A spring balancer holds up a robot's arm. This part joins its two ends and houses the springs.

- Datum: the seat in the lower end piece. The seat in the upper one is 700 mm above it.
- Both end pieces have an internal thread M230 x 3, 40 mm deep down to the seat.
- A piston slides inside on a plastic guide ring made for a 214 mm bore. It travels up to 322 mm, millions of times.
- The outer spring is 208 mm across and must not rub.
- Load: a pull of up to 18.6 kN between the two ends.
- The inside is packed with grease; outside are damp and dust.
- 400 a year.

The load is small for a tube this size; the piston's running surface decides the process. Cold-drawn S355 cylinder tube comes close to size, so only the ends and the bore need work.

The tube is 232 mm outside and is honed to 214 mm. That gives the guide ring a smooth, round track and leaves 3 mm all round the outer spring.

It is faced to 700 mm, so both ends come up against their seats. Each end is turned to 230 mm over 48 mm, of which 42 mm is threaded. That is 2 mm more than the end piece's thread, so the seat stops it and not the thread's run-out.

The weakest section is under the thread, about 226.3 mm outside and 214 mm inside, or 4,250 mm². There 18.6 kN gives 4.4 MPa. The wall therefore follows from thread and bore, not from strength. The outside is painted.

The model, in CadQuery:

```python
"""Balancer barrel."""

import cadquery as cq

LEAD = 0.8

BARREL_TUBE = 232
BARREL_BORE = 214
BARREL_D = 230
BARREL_THREAD = 42
HEAD_SEAT = 50
BARREL_SPAN = 800
BARREL_L = BARREL_SPAN - 2 * HEAD_SEAT

tube = (
    cq.Workplane("XY", origin=(0, 0, BARREL_THREAD + 6))
    .circle(BARREL_TUBE / 2)
    .extrude(BARREL_L - 2 * (BARREL_THREAD + 6))
)

result = (
    cq.Workplane("XY")
    .circle(BARREL_D / 2)
    .extrude(BARREL_L)
    .union(tube)
    .faces(">Z")
    .workplane()
    .hole(BARREL_BORE)
    .faces("<Z or >Z")
    .edges()
    .chamfer(LEAD)
)
```
